- Carries and turns one leg of a toy robot, ±35° at up to 368°/s. Positions run inward along the hip axis from the thigh's middle plane.
- Thigh: a seat at 8.5 mm with a keyed recess 1.2 mm deep, 14.1 mm round and 11.5 mm across flats. Two 2 mm thread-forming screws come through it and reach to 13.5 mm, 4.7 mm either side of the axis on a line parallel to the flats. The wires go through a 5.2 mm hole on the axis.
- Bush: 8.65 to 16.7 mm, bore 14.06 mm at the thigh end, widening by 0.5° a side.
- Pinion: 23 teeth, module 0.8, 16.45 to 20.25 mm, driven at up to 0.25 N m. Its axis is 19.2 mm away.
- A rib with an 8 mm bore, from 20.7 to 22.5 mm.
- Six wires of 0.65 mm must pass from pelvis to thigh without being pinched as the leg turns.
- Dry running, no maintenance.
- Two per robot: 60,000 a year.

The wires turn with the leg, and the least movement is on the axis, so the shaft is hollow: 5.2 mm, opening slightly toward the pelvis. The bore's mouth in the pelvis is rounded by 0.5 mm, since the wires would chafe on a sharp edge as they twist. Gear and journals are one acetal moulding, which runs dry in the plastic bearings and leaves no joint to work loose.

A 19.2 mm centre distance and 23 teeth of module 0.8 leave 25 teeth for this gear. At stall the tooth force is 0.25 N m / 9.2 mm = 27 N. On a 3.4 mm face that is about 27 / (3.4 × 0.8 × 0.34) = 29 MPa in one tooth, within what acetal takes for short stalls.

The long journal tapers from 13.9 to 14.05 mm with the bush, which gives it draft. A 7.85 mm stub beyond the gear runs in the rib, so the gear is held on both sides.

Flats 11.4 mm apart key into the thigh and the two screws pull the joint tight. A ring recess in the gear leaves 2 mm under the teeth, so that they stay round. Two arc slots do the same for the long journal. Two round holes would leave its wall 4.3 mm thick between them and only 0.7 mm outside them, so it would sink unevenly and might not stay round. Each slot is on a radius of 4.9 mm, about 120° long, and 1.2 mm wide at its blind end and 1.4 mm where it opens into the recess, which leaves walls of 1.4 to 1.7 mm. Two short places stay thicker: the keyed end, 2.7 mm, where deeper slots would thin the corner beside the flats, and the 2.8 mm between the ends of the screw holes and the recess.

CAD program (CadQuery, mm):

```python
"""Hip shaft. The hip's gear between its two hollow journals; the long one's flats key into the thigh.
z = 0 is the thigh's middle plane, and inward is -z."""

import math
import cadquery as cq

CENTRE = (0, 0)

RIB_DRAFT = 0.7
PIN_DRAFT = 0.55
LEG_WALL = 2.0
FIT = 0.1  # by how much the stub reaches past its rib
RUN = 0.15  # play at each end of the bush, and the stub's play on its diameter
LEAD_IN = 0.3
PILOT_D = 1.6
HIP_SEAT = -8.5
HIP_KEY = 1.2
HIP_MODULE = 0.8
HIP_TEETH = 25
HIP_FACE = 3.8
CROTCH_SIDE = -14.3
HIP_GEAR = CROTCH_SIDE - LEG_WALL - RUN
HIP_JOURNAL, HIP_FLATS, HIP_BORE = 14, 11.4, 5.2
HIP_SCREWS = [(0, -4.7), (0, 4.7)]
HIP_SLOT, HIP_SLOT_RIB = (8.6, 11), 4.8  # the slots' two diameters, and the width left between them for the screws
HIP_MOUTH_R = 0.5  # spares the wires
CORE_GROOVE = 1.5
CORE_FLANGE = 0.9
HIP_THRUST = CROTCH_SIDE - CORE_GROOVE - CORE_FLANGE
HIP_STUB_D = 8
HIP_STUB_RIB = (-22.5, -20.7)


def post(at, d, z0, z1, draft=RIB_DRAFT):
    """A round of diameter d at z0, which grows by the draft toward z1."""
    height = abs(z1 - z0)
    grown = d / 2 + height * math.tan(math.radians(draft))
    way = cq.Vector(0, 0, math.copysign(1, z1 - z0))
    return cq.Workplane(obj=cq.Solid.makeCone(d / 2, grown, height, cq.Vector(*at, z0), way))


def polar(radius, degrees):
    return radius * math.cos(math.radians(degrees)), radius * math.sin(math.radians(degrees))


def gear(module, teeth, z0, z1):
    """Involute teeth of 20 degrees, thinned by 0.08 module, with a tooth on +x."""
    pitch = module * teeth / 2
    base, root, tip = pitch * math.cos(math.radians(20)), pitch - 1.25 * module, pitch + module

    def involute(r):
        a = math.acos(min(base / r, 1))
        return math.degrees(math.tan(a) - a)

    def half(r):
        return math.degrees((math.pi / 2 - 0.08) / teeth) + involute(pitch) - involute(r)

    profile = cq.Workplane("XY", origin=(0, 0, z0)).moveTo(*polar(root, -half(root)))
    for k in range(teeth):
        at = 360 * k / teeth
        rise, fall = ([polar(r, at + s * half(r)) for r in (root, pitch, tip)] for s in (-1, 1))
        profile = (
            profile.threePointArc(rise[1], rise[2])
            .lineTo(*fall[2])
            .threePointArc(fall[1], fall[0])
        )
        if k < teeth - 1:
            profile = profile.lineTo(*polar(root, at + 360 / teeth - half(root)))
    return profile.close().extrude(z1 - z0)


def hip_recess(face, way, hub=7.8):
    """Cores a hip gear out to an even wall."""
    return post(CENTRE, 14, face + way * 2, face, 2).cut(post(CENTRE, hub, face + way * 2, face, -2))


def hip_slot(side, z0, z1):
    """An arc on one side of the screws, which cores the long journal out to an even wall."""
    ring = post(CENTRE, HIP_SLOT[1], z0, z1).cut(post(CENTRE, HIP_SLOT[0], z0, z1, -RIB_DRAFT))
    near = HIP_SLOT_RIB / 2
    grown = near - abs(z1 - z0) * math.tan(math.radians(RIB_DRAFT))
    half = (
        cq.Workplane("XZ")
        .polyline([(side * near, z0), (side * 8, z0), (side * 8, z1), (side * grown, z1)])
        .close()
        .extrude(8, both=True)
    )
    return ring.intersect(half)


end, face, tip = HIP_SEAT + HIP_KEY, HIP_GEAR - HIP_FACE, HIP_STUB_RIB[0] - FIT

journal = post(CENTRE, HIP_JOURNAL - 0.1, HIP_SEAT, HIP_THRUST - RUN, 0.5)
# a round with two flats, which face along x
key = (
    cq.Workplane("XY", origin=(0, 0, HIP_SEAT))
    .circle((HIP_JOURNAL - 0.1) / 2)
    .extrude(HIP_KEY)
    .intersect(
        cq.Workplane("XY", origin=(0, 0, HIP_SEAT))
        .rect(HIP_FLATS, 2 * HIP_JOURNAL)
        .extrude(HIP_KEY)
    )
)
stub = (
    cq.Workplane("XY", origin=(0, 0, tip))
    .circle((HIP_STUB_D - RUN) / 2)
    .extrude(face - tip)
    .faces("<Z")
    .edges()
    .chamfer(LEAD_IN)
)

shaft = (
    gear(HIP_MODULE, HIP_TEETH, face, HIP_THRUST - RUN)
    .union(journal)
    .union(key)
    .union(stub)
    .faces(">Z")
    .edges()
    .chamfer(LEAD_IN)
)

shaft = shaft.cut(post(CENTRE, HIP_BORE, end, tip, 0.5))
for p in HIP_SCREWS:
    shaft = shaft.cut(post(p, PILOT_D, end - LEAD_IN, HIP_GEAR + 1, -PIN_DRAFT))
    shaft = shaft.cut(post(p, PILOT_D, end - LEAD_IN, end, 30))
shaft = shaft.cut(hip_recess(face, 1, HIP_STUB_D + 0.3))
for side in (1, -1):
    shaft = shaft.cut(hip_slot(side, HIP_SEAT - 1.5, face))

# the bore's mouth in the pelvis
shaft = shaft.faces("<Z").edges(cq.selectors.RadiusNthSelector(0)).fillet(HIP_MOUTH_R)

result = shaft
```
